- Where it goes: under the hollow round base of a floor-mounted robot, between the cables inside and the pedestal.
- What it does: the slack of the cables rests on it, so that they neither hang out when the robot is hoisted nor chafe on the pedestal.
- Seats: four bosses whose faces are 7 mm above the pedestal, with M4 threads on a 280 mm circle at 45° to the robot's front. The plate is fitted from below.
- M4 socket heads are 4 mm high, and nothing may touch the pedestal.
- Raw cast wall around it: 326 mm inside diameter. At the rear it is open, 184 mm wide and from the pedestal to 62 mm above it; the cables come in there from the connector box.
- Load: a few kilograms of cable, shaken as the robot moves.
- Dust, and now and then a little grease.
- Quantity: 1,000 a year.

Only 7 mm lies between the bosses and the pedestal. The screw heads take 4 mm of it, so a 2 mm plate leaves 1 mm of air below them; a 3 mm plate would leave none.

Two millimetres of DC01 steel is enough for a few kilograms of cable held at four points. A round laser-cut blank needs no bending, and powder coating keeps rust off.

I make it 296 mm across. That puts 8 mm between each hole's centre and the edge, and keeps the plate 15 mm away from the raw cast wall, so the casting's tolerance never matters. The four holes are 4.5 mm for the M4 screws. There is no opening in the middle, because all the cables come in above the plate.

The part in CadQuery (millimetres):

```python
"""Floor plate. Its underside is z = 0, which lies 5 mm above the pedestal."""

import cadquery as cq

CLEARANCE = {3: 3.4, 4: 4.5, 5: 5.5, 6: 6.6, 8: 9, 10: 11, 16: 18}  # ISO 273, medium series, but for M16, which has 17.5 there

SHEET = 2
FLOOR_D = 296

result = (
    cq.Workplane("XY")
    .circle(FLOOR_D / 2)
    .polarArray(280 / 2, 45, 360, 4)
    .circle(CLEARANCE[4] / 2)
    .extrude(SHEET)
)
```
